Please design the upper housing of a steering servo: it closes the gear room, steadies the shafts and carries the mounting tabs. Datum: the servo's base, x from the middle, all axes on the long centre line.

It sits on the middle case at 15.8 mm, 41×21 outside, around a 38.68×18.68 rim up to 17.4. Four 1.7 mm tapping screws on 35.2×15.2 come up to 23. Mounting: 4.4 mm holes on 50×10, tab underside at 22.2. The horn's underside turns at 32.3.

Output, x −11.5: wheel 15.8 mm across, 19.2 to 24.2; 6×10×2.5 bearing from 28.4. Its stop lug, 3 mm thick, reaches 7.3 mm out between 24.2 and 27.5 and points to −x at neutral; stop it 97° either way against 0.81 N m. Two 1.5 mm gear pins end at 30.7 (x −0.3) and 30.3 (x 9); their gears reach 28.25. A 14×16 mm label goes on top. Moulds have no slides; 20,000 a year.

Shafts, stops and mounting all load this piece, so it is injection moulded in PBT-GF30, which is stiff and stable in size. Everything inside hangs from the roof and draws downward.

The bearing presses into a 9.97 mm seat whose shoulder touches only the outer ring. The pins slide into 1.51 mm sockets, so the case lifts off for service. A rib ties these bosses together.

The wheel's edge comes within 1.1 mm of the end face, so the wall there is hollowed to about 0.8 mm.

Two cored posts, tied to roof, side wall and bearing boss, stop the lug. It bears at about 6.25 mm radius: 0.81 N m / 6.25 mm = 130 N, or some 22 MPa on the contact face.

The tabs are 2.6 mm thick and blend into the end walls. The screws cut about 6.5 mm of thread in 1.45 mm pilot holes in the corners. The top ends at 31.8, 0.5 mm under the horn, with a 0.3 mm recess for the label.

The model, in CadQuery:

```python
"""Top case."""

from math import copysign, radians, tan
import cadquery as cq

LENGTH, WIDTH, HEIGHT, CORNER, EDGE = 41, 21, 31.8, 1, 0.2
DRAFT = tan(radians(0.5))
UPPER_SEAM = 15.8
SHOULDER, CROWN_FOOT = 29.4, 30
SHOULDER_BLEND = [(29.35, 0.15, 0.1), (29.5, 0.4, 0.15)]  # height, and inset from the end and from the side
FOOT_INSET, CROWN_INSET = (2, 0.5), (2.5, 0.85)  # from the end, from the side
TAB_SPAN, TAB_WIDTH, TAB_Z, TAB_THICK, TAB_CORNER = 56, 17.8, 22.2, 2.6, 0.8
TAB_HOLE, TAB_PITCH = 4.4, (50, 10)  # standard-size servo mount, for rubber grommets
NOTCH_R, NOTCH_DEPTH = 3, 1.1
LABEL_X = 9.1
LABEL_SIZE = (14, 16)
LABEL_CORNER = 0.3
LABEL_SINK = 0.3
TOP_WALL = 1.15
ROOF = 1.3
BOSS_WALL = 1.1
DECK_UNDER = 14.7
DECK_TOP = 16.2
SNUG = 0.01
LEAD_IN = 0.3
ROOT = 0.4
RIB = 0.9
SCREW_PITCH = (35.2, 15.2)
SCREW_CLEAR = 1.9
SCREW_PILOT = 1.45
BOSS_R = 1.75
OUTPUT_X, TRAVEL, OVERTRAVEL = -11.5, 90, 7  # the stops lie beyond the controller's travel
CENTRES = (8.6, 9.3, 9.3, 11.2)  # stage by stage from the motor to the output
CENTRE_X = OUTPUT_X + CENTRES[3]
END_X = CENTRE_X + CENTRES[1]  # the gear pin at x 9
FACE = (1, 1.6, 3.5, 4.4)
WHEEL_D = (15.07, 15.8, 15.46, 15.8)
GAP, END_PLAY = 0.3, 0.15
FACE_GAP = END_PLAY + 0.2
GEAR1_Z = DECK_TOP + GAP
GEAR2_Z = GEAR1_Z + FACE[0] + FACE_GAP
GEAR3_Z = GEAR2_Z + FACE[1] + FACE_GAP
WHEEL3_Z = GEAR3_Z + FACE[3] + FACE_GAP
TRAIN_TOP = WHEEL3_Z + FACE[2] + FACE_GAP
HOOD_ROOF = 19.3
STOP_THICK = 3
STOP_POST, STOP_WALL = [(0, 5.2), (1.6, 5.2), (8, 12), (0, 12)], 1.2  # out from the lug's face, and along the lug
PIN_D = 1.5
CENTRE_PIN, END_PIN = 16, 11
CENTRE_PIN_Z, END_PIN_Z = DECK_UNDER, HOOD_ROOF
SHAFT_HOLE = 6.3
UPPER_BEARING = (6, 10, 2.5)
UPPER_SEAT = 9.97
RING_LEDGE = 0.6
RING_RELIEF = 0.1
SCREWS = [(i * SCREW_PITCH[0] / 2, j * SCREW_PITCH[1] / 2) for i in (-1, 1) for j in (-1, 1)]
OUTPUT = (OUTPUT_X, 0)
CENTRE = (CENTRE_X, 0)
END = (END_X, 0)


def oblong(z, length, width, corner):
    """A rounded rectangle at height z."""
    return cq.Sketch().rect(length, width).vertices().fillet(corner).moved(cq.Location((0, 0, z)))


def case_plan(z, end, side, corner=CORNER):
    """The case's outline at height z, set in from its ends and sides."""
    return oblong(z, LENGTH - 2 * end, WIDTH - 2 * side, corner)


def turned(profile, *places):
    """Revolves (radius, z) points about an upright axis at each place; the profile is closed along the axis."""
    points = [(0, profile[0][1]), *profile, (0, profile[-1][1])]
    body = cq.Workplane("XZ").polyline(points).close().revolve()
    return cq.Workplane().pushPoints(places).eachpoint(body.val())


def drafted(radius, z0, z1):
    """Profile of a boss or bore that narrows from z0 to z1."""
    return [(radius, z0), (radius - DRAFT * abs(z1 - z0), z1)]


def rooted(radius, z0, z1):
    """Profile of a drafted boss that flares at its root, z0."""
    return [(radius + ROOT, z0), *drafted(radius, z0 + copysign(ROOT, z1 - z0), z1)]


def led_in(radius, z0, z1, lead=LEAD_IN):
    """Profile of a straight seat with a chamfer at its mouth, z0."""
    return [(radius + lead, z0), (radius, z0 + (lead if z1 > z0 else -lead)), (radius, z1)]


def ring_seat(radius, z0, z1):
    """Profile of a bearing's seat, whose shoulder touches only the outer ring."""
    return [*led_in(radius, z0, z1), (radius - RING_LEDGE, z1), (radius - RING_LEDGE - RING_RELIEF, z1 + RING_RELIEF)]


def block(length, width, z0, z1, *places, corner=EDGE):
    """A rounded block or slot at each place, which narrows from z0 to z1 by the mould's draft."""
    inset = DRAFT * abs(z1 - z0)
    body = (
        cq.Workplane()
        .placeSketch(
            oblong(z0, length, width, corner),
            oblong(z1, length - 2 * inset, width - 2 * inset, corner - inset),
        )
        .loft(ruled=True)
    )
    return cq.Workplane().pushPoints(places or [(0, 0)]).eachpoint(body.val())


def storey(z0, z1, set_in=0, corner=CORNER):
    """A length of the case's outline, set in all round, that narrows from z0 to z1."""
    return block(LENGTH - 2 * set_in, WIDTH - 2 * set_in, z0, z1, corner=corner)


def corners(radius, z0, z1):
    """The four corners to keep out of a room, each rounded about its screw."""
    places = [(x + copysign(radius, x), y + copysign(radius, y)) for x, y in SCREWS]
    return block(4 * radius, 4 * radius, z0, z1, *places, corner=radius)


ceiling, eaves = HEIGHT - ROOF, SHOULDER - ROOF
wall_top = SHOULDER - LEAD_IN
lean, inner = DRAFT * (wall_top - TAB_Z), TOP_WALL + DRAFT * (eaves - UPPER_SEAM)
bearing_r, bearing_top = UPPER_SEAT / 2, TRAIN_TOP + UPPER_BEARING[2]

# Two cored posts, tied to roof, side wall and bearing boss; the stall torque presses the lug on one with 130 N, 22 MPa
post_root = cq.Wire.makePolygon([cq.Vector(x, y, 0) for x, y in STOP_POST], close=True)
post_tip = post_root.offset2D(-DRAFT * (ceiling - WHEEL3_Z), "intersection")[0]
post = cq.Workplane(
    obj=cq.Solid.makeLoft(
        [
            post_tip.moved(cq.Location((STOP_THICK / 2, 0, WHEEL3_Z))),
            post_root.moved(cq.Location((STOP_THICK / 2, 0, ceiling))),
        ],
        True,
    )
)
core_outline = post_root.offset2D(-STOP_WALL, "intersection")[0]
core = (
    cq.Workplane(origin=(STOP_THICK / 2, 0, WHEEL3_Z))
    .placeSketch(cq.Sketch().face(core_outline).vertices().fillet(ROOT))
    .extrude(ceiling - WHEEL3_Z, taper=0.5)
)
stop = post.cut(core).rotate((0, 0, 0), (0, 0, 1), 90 - TRAVEL - OVERTRAVEL)
stops = stop.union(stop.mirror("XZ"))

# Gear room with screw bosses in its corners, eased round the output gear
room_crown = (
    cq.Workplane()
    .placeSketch(
        case_plan(eaves, CROWN_INSET[0] + 0.3, inner + 0.1, 0.5),
        case_plan(ceiling, CROWN_INSET[0] + 1, CROWN_INSET[1] + 1, 0.5),
    )
    .loft(ruled=True)
)
room = (
    storey(UPPER_SEAM, eaves, TOP_WALL, 0.7)
    .union(room_crown)
    .faces(">Z")
    .edges()
    .fillet(ROOT)
    .cut(corners(BOSS_R, ceiling, DECK_TOP))
    .union(turned(drafted(WHEEL_D[3] / 2 + GAP, UPPER_SEAM, WHEEL3_Z), OUTPUT))
    .union(turned([(SCREW_CLEAR / 2, DECK_TOP), *drafted(SCREW_PILOT / 2, DECK_TOP + LEAD_IN, eaves + ROOT)], *SCREWS))
)

# Bearing boss, pin bosses, the rib that ties them, and the stops
room = (
    room.cut(turned(rooted(bearing_r + BOSS_WALL, ceiling, TRAIN_TOP), OUTPUT))
    .cut(turned(rooted(PIN_D / 2 + BOSS_WALL, ceiling, TRAIN_TOP), CENTRE, END))
    .cut(block(END_X - OUTPUT_X, RIB, ceiling, TRAIN_TOP + GAP, ((OUTPUT_X + END_X) / 2, 0)))
    .cut(stops.translate((*OUTPUT, 0)))
)

# Pin sockets; bearing seat, relieved over the inner ring, and the shaft's hole
for at, pin_top in ((CENTRE, CENTRE_PIN_Z + CENTRE_PIN), (END, END_PIN_Z + END_PIN)):
    room = room.union(turned(led_in((PIN_D + SNUG) / 2, TRAIN_TOP, pin_top + EDGE), at))
room = room.union(
    turned(
        [
            *ring_seat(bearing_r, TRAIN_TOP, bearing_top),
            (SHAFT_HOLE / 2, bearing_top + RING_RELIEF),
            (SHAFT_HOLE / 2, HEIGHT),
        ],
        OUTPUT,
    )
)

# Mounting tabs, each with a softened upper edge, two holes and a notch
notch_x = TAB_SPAN / 2 + NOTCH_R - NOTCH_DEPTH
tabs = (
    cq.Workplane(origin=(0, 0, TAB_Z))
    .rect(TAB_SPAN, TAB_WIDTH)
    .extrude(TAB_THICK)
    .edges("|Z")
    .fillet(TAB_CORNER)
    .pushPoints([(-notch_x, 0), (notch_x, 0)])
    .circle(NOTCH_R)
    .cutBlind(TAB_THICK)
    .faces(">Z")
    .edges()
    .fillet(EDGE)
    .rarray(*TAB_PITCH, 2, 2)
    .circle(TAB_HOLE / 2)
    .cutBlind(TAB_THICK)
)

# Walls, which blend into the sloping shoulder, and crown
shoulder = (
    cq.Workplane()
    .placeSketch(case_plan(wall_top, lean, lean, CORNER - lean), *[case_plan(*row) for row in SHOULDER_BLEND])
    .loft()
)
crown = (
    cq.Workplane()
    .placeSketch(
        case_plan(*SHOULDER_BLEND[-1]),
        case_plan(CROWN_FOOT, *FOOT_INSET),
        case_plan(HEIGHT, *CROWN_INSET),
    )
    .loft(ruled=True)
)
case = (
    storey(TAB_Z, UPPER_SEAM)
    .union(storey(TAB_Z, wall_top))
    .union(shoulder)
    .union(crown)
    .faces(">Z")
    .edges()
    .fillet(EDGE)
)

# The tabs blend into the end walls
case = (
    case.union(tabs)
    .edges("|Y")
    .filter(lambda edge: abs(edge.Center().z - TAB_Z - TAB_THICK) < 1e-3 and edge.Length() > TAB_WIDTH - 1)
    .fillet(2 * EDGE)
)

# Recess for the label
case = case.cut(
    block(LABEL_SIZE[0] + GAP, LABEL_SIZE[1] + GAP, HEIGHT, HEIGHT - LABEL_SINK, (LABEL_X, 0), corner=LABEL_CORNER)
).cut(room)

result = cq.Workplane(obj=case.val().fix())
```
